This piece holds a micro servo's motor, angle sensor and gear pin in line between two covers. Heights run from its lower rim, x from the case's centre; all three axes have y = 0. The top cover seats at 10.5.

- Motor, x -6.3: 10 mm can, 12 long, flats 8 apart across x, front face at 9.4, 3 x 1 mm bush above. It enters from below.
- Pin, x -0.7: 1.2 mm, foot at 6.75 with a 1.35 mm knurl. A gear runs on it from 10.7 up.
- Sensor, x 5.3: 9.4 across, 3.5 high, base at 6.9, a 1.2 x 0.4 mm keyway facing the motor. It enters from above; its legs reach a board whose top is at 0.8.
- Four 1 mm screws at x ±10, y ±4.7; the covers locate there, the lower one at x +10 only. The lower cover also has two lips at x -2.1, 1.3 long and 10.03 over their outer faces, which push 1.5 mm up between the side walls.

The case passes a 23.3 x 12.5 mm opening. Stall puts under 20 N sideways on the pin's foot and 1 mN·m on the motor. Air reaches 40 °C. We need 500,000 a year.

Parts enter from both ends, so I put a 1.1 mm deck near the top and mould the piece in ABS, cored from above and below.

The motor's bush is a push fit in a 2.97 mm hole, which sets its gear centre. The pocket's draft closes its flats to about 8.04 mm at the deck, so they take the motor's reaction. Four crush ribs hold the can.

The deck alone would grip the pin over less than its own diameter. A boss beneath and a low raised seat on top give it about 3.6 mm, and the seat carries the gear clear of the deck.

The sensor presses between six ribs, and its key engages before they grip.

Beside the motor, a closed screw hole would leave a wall of only about 0.2 mm. Those two screws run in open grooves of the pocket instead. Spigots 1.9 mm across stand round the screw holes to locate the top cover, and two sockets below take the bottom cover's.

CAD program (CadQuery, mm):

```python
"""Middle case."""

import math
import cadquery as cq

CASE_L, CASE_W = 22.9, 12.1  # at the lower seam
BOTTOM_H, MIDDLE_H = 5.4, 10.5
DECK_Z = BOTTOM_H + MIDDLE_H  # upper seam; this, PIN_Z and POT_Z count from the servo's underside, BOTTOM_H below the lower rim
WALL = 1.05
DRAFT = 0.6
CORNER_R = 0.5
INNER_R = 0.4
LEAD_IN, SMALL_LEAD_IN = 0.3, 0.1
STEEP_LEAD_IN = 0.15  # across, over the same length, where a thrust face or a thin wall leaves no more
GAP = 0.1
SEAT_PLAY, CRUSH, CRUSH_R = 0.1, 0.2, 0.2  # a press seat's play on the diameter, its ribs' interference and their radius
PUSH_FIT = 0.03  # interference on the diameter
OUTPUT_X = 5.3
GEAR_CENTRES, MOTOR_CENTRES = 6.0, 5.6
PIN_X = OUTPUT_X - GEAR_CENTRES
MOTOR_X = PIN_X - MOTOR_CENTRES
SCREW_X, SCREW_Y = 10.0, 4.7
SCREW_D = 1.0
SCREW_WAY_D = 1.2
SCREW_GROOVE_W, SCREW_RAMP = 1.35, 0.5  # beside the motor the screws run in open grooves of its pocket
COLUMN_R = 1.5
SPIGOT_D, SPIGOT_H, SPIGOT_TIP_H = 1.9, 0.55, 0.2  # low, so that their thin walls fill
SOCKET_D = SPIGOT_D - PUSH_FIT  # the covers stay on while the servo is turned over for its screws
CORNERS = [(sx * SCREW_X, sy * SCREW_Y) for sx in (1, -1) for sy in (1, -1)]
LEAD_END_CORNERS, MOTOR_END_CORNERS = CORNERS[:2], CORNERS[2:]
DECK_T = 1.1
PIN_SEAT_D, PIN_SEAT_H = 1.9, 0.2  # thrust face of gear 1
CRADLE_T, CRADLE_H, POT_LEDGE_H = 1.0, 3.0, 5.8
POT_OPENING_D, POT_GRIP = 8.0, 2.0
RIB_T, RIB_Y = 0.8, 4.4  # ribs that hold the board's long edges
RIB_XS = (0.4, 6.6)
PIN_BOSS_L, PIN_BOSS_W = 3.0, 5.0
PIN_HOLE_D = 1.19  # the pin's knurl, 1.35 over its crests, cuts into it
MOTOR_GRIP, MOTOR_RIBS_AT = 2.0, (75, 105, 255, 285)  # backed by the side walls
LIP_X = -2.1
LIP_L = 1.3
PIN_L = 14
PIN_Z = 12.15
MOTOR_D = 10.0
MOTOR_BUSH_D = 3.0
POCKET_D, POCKET_FLATS = 10.3, 8.24  # at the pocket's mouth; the draft closes it toward the deck
POT_D = 9.4
POT_H = 3.5
POT_KEY_W, POT_KEY_DEPTH = 1.2, 0.4  # the key stands as high as the cup, so it engages before the ribs grip
POT_Z = DECK_Z - POT_H - GAP
BOARD_T = 0.8
UP = cq.Vector(0, 0, 1)
FLARE = MIDDLE_H * math.tan(math.radians(DRAFT))  # the draft's growth over MIDDLE_H


def polar(radius, degrees):
    return radius * math.cos(math.radians(degrees)), radius * math.sin(math.radians(degrees))


def motor_outline(d, flats):
    return cq.Sketch().circle(d / 2).rect(flats, 2 * MOTOR_D, mode="i").reset()


def pocket_outline():
    """The motor's pocket, with a groove to each of the two screws beside it."""
    r, groove_r = POCKET_D / 2, SCREW_GROOVE_W / 2
    dx, dy = SCREW_X + MOTOR_X, SCREW_Y
    reach = math.hypot(dx, dy)
    end_r = math.hypot(reach, groove_r)
    # Angles about the motor's axis: flats, groove, and the groove's half width at its mouth and end
    flat = math.degrees(math.acos(POCKET_FLATS / POCKET_D))
    groove = 180 - math.degrees(math.atan2(dy, dx))
    mouth = math.degrees(math.asin(groove_r / r))
    end = math.degrees(math.atan2(groove_r, reach))
    between = (groove + mouth + 180 - flat) / 2
    return (
        cq.Workplane(origin=(MOTOR_X, 0, 0))
        .moveTo(*polar(r, -flat))
        .lineTo(*polar(r, flat))
        .threePointArc(polar(r, 90), polar(r, groove - mouth))
        .lineTo(*polar(end_r, groove - end))
        .threePointArc(polar(reach + groove_r, groove), polar(end_r, groove + end))
        .lineTo(*polar(r, groove + mouth))
        .threePointArc(polar(r, between), polar(r, 180 - flat))
        .lineTo(*polar(r, flat - 180))
        .threePointArc(polar(r, -between), polar(r, -groove - mouth))
        .lineTo(*polar(end_r, -groove - end))
        .threePointArc(polar(reach + groove_r, -groove), polar(end_r, end - groove))
        .lineTo(*polar(r, mouth - groove))
        .threePointArc(polar(r, -90), polar(r, -flat))
        .close()
    )


def ribbed_seat(d, ribs, height):
    """A seat with play round a part of diameter d, and round ribs that the part crushes."""
    crushed = (
        cq.Workplane()
        .polarArray((d - CRUSH) / 2 + CRUSH_R, 90, 360, ribs)
        .circle(CRUSH_R)
        .extrude(height)
    )
    return cq.Workplane().circle((d + SEAT_PLAY) / 2).extrude(height).cut(crushed)


def room_outline(start, end, width):
    """The inside of the case from start to end: a rectangle less the two screw columns there."""
    return (
        cq.Sketch()
        .push([((start + end) / 2, 0)])
        .rect(end - start, width)
        .push(LEAD_END_CORNERS)
        .circle(COLUMN_R, mode="s")
        .reset()
        .vertices("not <X")
        .fillet(INNER_R)
        .reset()
    )


def flared(foot, top):
    """A block that widens from the outline foot to the outline top, MIDDLE_H above it."""
    return cq.Workplane().placeSketch(foot, top.moved(cq.Location((0, 0, MIDDLE_H)))).loft()


def flared_block(length, width):
    return flared(
        cq.Sketch().rect(length, width),
        cq.Sketch().rect(length + 2 * FLARE, width + 2 * FLARE),
    )


def turned(profile):
    """A solid of revolution about Z from (radius, height) points."""
    return cq.Workplane("XZ").polyline(profile).close().revolve(360, (0, 0), (0, 1)).val()


def placed(solid, points, z):
    """Copies of a solid at the points, raised to z."""
    return (
        cq.Workplane(origin=(0, 0, z))
        .pushPoints(points)
        .eachpoint(lambda loc: solid.moved(loc), True)
    )


def cones(bottom_r, top_r, height, points, z):
    """Cones that stand at height z."""
    return placed(cq.Solid.makeCone(bottom_r, top_r, height), points, z)


def cylinders(d, height, points, z):
    return cq.Workplane(origin=(0, 0, z)).pushPoints(points).circle(d / 2).extrude(height)


def spigot():
    r = SPIGOT_D / 2
    return turned([
        (0, 0),
        (r, 0),
        (r, SPIGOT_H - SPIGOT_TIP_H),
        (r - STEEP_LEAD_IN, SPIGOT_H),
        (0, SPIGOT_H),
    ])


deck_under, pot_floor = MIDDLE_H - DECK_T, POT_Z - BOTTOM_H
motor, pin, output = [(MOTOR_X, 0)], [(PIN_X, 0)], [(OUTPUT_X, 0)]

case = (
    cq.Workplane()
    .placeSketch(cq.Sketch().rect(CASE_L, CASE_W).vertices().fillet(CORNER_R).reset())
    .extrude(MIDDLE_H, taper=DRAFT)
)

# Motor pocket: its flats take the motor's reaction, and the can crushes four ribs under the deck
case = case.cut(pocket_outline().extrude(deck_under, taper=DRAFT))
case = case.cut(
    cq.Workplane(origin=(MOTOR_X, 0, 0))
    .placeSketch(motor_outline(POCKET_D + 2 * LEAD_IN, POCKET_FLATS + 2 * LEAD_IN))
    .extrude(2 * LEAD_IN, taper=45)
)
motor_rib = turned([(0, -MOTOR_GRIP / 2), (CRUSH_R, 0), (CRUSH_R, MOTOR_GRIP), (0, MOTOR_GRIP)])
rib_points = [polar((MOTOR_D - CRUSH) / 2 + CRUSH_R, a) for a in MOTOR_RIBS_AT]
case = case.union(
    placed(motor_rib, [(MOTOR_X + x, y) for x, y in rib_points], deck_under - MOTOR_GRIP)
)

# Board room, cored on up to the deck between motor cradle and potentiometer well
room = (
    cq.Workplane()
    .placeSketch(room_outline(LIP_X - LIP_L / 2 - GAP, CASE_L / 2 - WALL, CASE_W - 2 * WALL))
    .extrude(deck_under, taper=DRAFT)
)
cradle_d, cradle_flats = POCKET_D + 2 * CRADLE_T, POCKET_FLATS + 2 * CRADLE_T
cradle = flared(
    motor_outline(cradle_d, cradle_flats),
    motor_outline(cradle_d + 2 * FLARE, cradle_flats + 2 * FLARE),
)
room = room.cut(cradle.translate((MOTOR_X, 0, CRADLE_H)))
well_r = POT_D / 2 + WALL
room = room.cut(cones(well_r, well_r + FLARE, MIDDLE_H, output, POT_LEDGE_H))
room = room.cut(flared_block(2 * well_r, CASE_W).translate((OUTPUT_X + well_r, 0, POT_LEDGE_H)))
room = room.cut(flared_block(PIN_BOSS_L, PIN_BOSS_W).translate((PIN_X, 0, POT_LEDGE_H)))
for x in RIB_XS:
    for side in (1, -1):
        room = room.cut(
            flared_block(RIB_T, 2 * WALL).translate((x, side * (RIB_Y + WALL), BOARD_T))
        )
case = case.cut(room)

# Potentiometer well with its crush ribs, ledge and key
case = case.cut(ribbed_seat(POT_D, 6, MIDDLE_H).translate((OUTPUT_X, 0, pot_floor)))
case = case.cut(
    cones(
        (POT_D - CRUSH) / 2 - GAP,
        POT_D / 2 + LEAD_IN,
        MIDDLE_H - pot_floor - POT_GRIP,
        output,
        pot_floor + POT_GRIP,
    )
)
key = (
    cq.Workplane()
    .box(2 * (POT_KEY_DEPTH - GAP), POT_KEY_W - 2 * GAP, POT_H, centered=(True, True, False))
    .edges("|X and >Z")
    .chamfer(LEAD_IN)
)
case = case.union(key.translate((OUTPUT_X - POT_D / 2, 0, pot_floor)))
case = case.cut(
    cones(
        POT_OPENING_D / 2,
        POT_OPENING_D / 2 + SMALL_LEAD_IN,
        pot_floor - POT_LEDGE_H,
        output,
        POT_LEDGE_H,
    )
)

# Seats of the motor's bush and of the gear pin
bush_d = MOTOR_BUSH_D - PUSH_FIT
case = case.cut(cylinders(bush_d, DECK_T, motor, deck_under))
case = case.cut(cones(bush_d / 2 + LEAD_IN, bush_d / 2, LEAD_IN, motor, deck_under))
case = case.union(cylinders(PIN_SEAT_D, PIN_SEAT_H, pin, MIDDLE_H))
case = case.cut(cylinders(PIN_HOLE_D, PIN_L, pin, PIN_Z - BOTTOM_H))
case = case.cut(
    cones(
        PIN_HOLE_D / 2,
        PIN_HOLE_D / 2 + STEEP_LEAD_IN,
        LEAD_IN,
        pin,
        MIDDLE_H + PIN_SEAT_H - LEAD_IN,
    )
)

# Spigots, sockets and screw holes; a ramp leads each groove's screw into the deck
case = case.union(placed(spigot(), CORNERS, MIDDLE_H))
case = case.cut(cylinders(SOCKET_D, SPIGOT_H + GAP, LEAD_END_CORNERS, 0))
case = case.cut(
    cones(SOCKET_D / 2 + SMALL_LEAD_IN, SOCKET_D / 2, SMALL_LEAD_IN, LEAD_END_CORNERS, 0)
)
way_r, slope = SCREW_WAY_D / 2, math.tan(math.radians(DRAFT))
case = case.cut(
    cones(way_r, way_r - POT_LEDGE_H * slope, POT_LEDGE_H, LEAD_END_CORNERS, 0)
)
for corners, foot in ((LEAD_END_CORNERS, POT_LEDGE_H), (MOTOR_END_CORNERS, deck_under)):
    depth = MIDDLE_H + SPIGOT_H - foot
    case = case.cut(cones(way_r - depth * slope, way_r, depth, corners, foot))
for x, y in MOTOR_END_CORNERS:
    inward = cq.Vector(MOTOR_X - x, -y, 0).normalized()
    start = cq.Vector(x, y, deck_under) + inward * SCREW_RAMP
    ramp = cq.Solid.extrudeLinear(
        cq.Wire.makeCircle(SCREW_D / 2, start, UP), [], (UP - inward) * SCREW_RAMP
    )
    case = case.cut(cq.Workplane(obj=ramp))

result = case
```
